Two cable sockets hang inside a machine's pedestal, behind a removable panel. This part holds them facing down, so that the cables plug in from below.

- It is fixed to a flat upright wall by two M6 button-head screws, level with each other and 90 mm apart.
- The sockets' flanges face down, 28 mm below the line of the screws. Their centres stand 40 mm out from the wall, 25 mm either side of the middle.
- One socket has an M25 panel thread and a nut 30 mm across flats; the other has M16 and 19 mm.
- Their shells reach up to 48 mm above the flange.
- The free depth in front of the wall is 180 mm.
- Pushing in a plug may take 100 N.
- 200 a year, indoors.

One right-angle bend does the job: a foot on the wall and a panel standing out from it. The blank is cut by laser from 4 mm S235 with all its holes, bent once and powder coated.

The panel reaches 65 mm out, so the larger nut, 35 mm over its corners, sits wholly on the plate. At 110 mm wide there is room for both nuts side by side, and each screw's centre lies 10 mm in from the edge. The foot is 42 mm high, 14 past the screws.

Pushing a plug in with 100 N at 40 mm bends the root with 4 N m, only 14 MPa over the full width, so the panel doesn't give under the hand.

The socket holes are 25.4 and 16.4 mm, 0.4 over the threads. The free corners are rounded to 6 mm, since a fitter works here partly by feel.

The part in CadQuery (millimetres):

```python
"""Socket bracket. The wall is z = 0 and +x points up; the sockets' flanges lie on x = 0 and face -x."""

import cadquery as cq

CLEAR = {5: 5.5, 6: 6.6, 8: 9, 10: 11, 12: 13.5, 16: 18}  # clearance holes


def grid(xs, ys):
    return [(x, y) for x in xs for y in ys]


def both(value):
    return -value, value


COVER_R = 6
SOCKET_BRACKET = (42, 65, 110, 4)
BRACKET_SCREWS = grid([28], both(45))
POWER_SOCKET, SIGNAL_SOCKET = (-25, 25, 1.5, 30), (25, 16, 1.5, 19)  # off the bracket's middle, panel thread, pitch, nut
SOCKET_OUT = 40


def bore(part, points, d, start, end):
    """Holes along z through the part that is being built."""
    return part.cut(cq.Workplane("XY", origin=(0, 0, start)).pushPoints(points).circle(d / 2).extrude(end - start))


SOCKET_HOLES = [(y, SOCKET_OUT, d + 0.4) for y, d, *_ in (POWER_SOCKET, SIGNAL_SOCKET)]
size = SOCKET_BRACKET
screws = BRACKET_SCREWS
screw_d = 6
holes = SOCKET_HOLES

foot, height, width, t = size
bracket = (
    cq.Workplane("XZ")
    .polyline([(0, 0), (foot, 0), (foot, t), (t, t), (t, height), (0, height)])
    .close()
    .extrude(width / 2, both=True)
    .edges(cq.selectors.NearestToPointSelector((0, 0, 0)))
    .fillet(2 * t)
    .edges(cq.selectors.NearestToPointSelector((t, 0, t)))
    .fillet(t)
    .edges("(|X and >Z) or (|Z and >X)")
    .fillet(COVER_R)
)
bracket = bore(bracket, screws, CLEAR[screw_d], 0, t)
for y, z, d in holes:
    bracket = bracket.cut(cq.Workplane("YZ").center(y, z).circle(d / 2).extrude(t))

result = bracket
```
